In the holder of a laboratory electrode arm, one part must press up to three electrodes and a temperature probe against their seats, so that each goes in with less than about 10 N and does not rattle. Taking the front electrode's axis as datum (x forward), the electrodes' plastic caps are 16 mm across at (0, 0), (-15.5, 11.5) and (-15.5, -11.5), and the probe's steel stem is 4 mm across at (-27, 0). The holder is hollow from below, with its ceiling 12.3 mm above its underside; the caps begin at 2.5 mm and are pushed in from above. It meets water, salt solution and ethanol, and 3,000 a year are needed.

The four round bodies surround one small space, so a single rubber cross can reach them all. Its arms meet at x = -15.5, midway between the two side caps. EPDM stands water, salt and ethanol, and the pad is pressed from a plain charge.

Each end reaches 0.4 mm into the body it grips, which makes the cross 17.8 mm long and 7.8 mm wide. At the top, the arms toward the caps are 4 mm wide; the one toward the thin stem is 2 mm.

The pad is 9.3 mm high and fills the holder from its ceiling down to 3 mm above the underside. Its flanks widen downward by 3°, so it fits a tapered pocket and leaves its mould easily. The pocket opens downward, the way the caps are pushed in, so the taper alone can't hold the pad: it must be glued in. The four ends stay plumb and bear over almost their full height. A 0.6 mm chamfer round the top leads the caps past the rubber. The push-in force is to be tested.

The part in CadQuery (millimetres):

```python
"""Grip pad. Its four ends are plumb. z = 0 is its foot, 3 mm above the holder's underside."""

import math

import cadquery as cq

FLANGE = 2.2
HEAD_H = 14.5
SEATS = [(0, 0, 0), (-15.5, 11.5, 90), (-15.5, -11.5, -90)]  # x, y and the way each opens
PROBE_X = -27
MOUTH = 0.6
PAD_W, PAD_NOSE, PAD_BITE, PAD_Z = 4, 2, 0.4, 3  # a rubber cross in the head presses each probe against its seat
PAD_DRAFT = 3  # degrees, of the pad's flanks and its pocket
CAP_D = 16
PROBE_D = 4


def pad_cross(bite):
    """A cross whose four ends stand so far into the caps in the three seats and into the probe's stem."""
    (front, _, _), (middle, side, _), _ = SEATS
    nose = PROBE_X + PROBE_D / 2 - bite
    sides = (
        cq.Workplane("XZ", origin=(middle, 0, 0))
        .polyline(pad_section(PAD_W))
        .close()
        .extrude(side - CAP_D / 2 + bite, both=True)
    )
    front_arm = (
        cq.Workplane("YZ", origin=(middle, 0, 0))
        .polyline(pad_section(PAD_W))
        .close()
        .extrude(front - CAP_D / 2 + bite - middle)
    )
    nose_arm = (
        cq.Workplane("YZ", origin=(nose, 0, 0))
        .polyline(pad_section(PAD_NOSE))
        .close()
        .extrude(middle - nose)
    )
    return sides.union(front_arm).union(nose_arm)


def pad_section(width):
    """It widens downward from the head's ceiling."""
    height = HEAD_H - FLANGE - PAD_Z
    top = width / 2
    foot = top + height * math.tan(math.radians(PAD_DRAFT))
    return [(-foot, 0), (foot, 0), (top, height), (-top, height)]


pad = pad_cross(PAD_BITE).faces(">Z").edges().chamfer(MOUTH)

result = pad
```
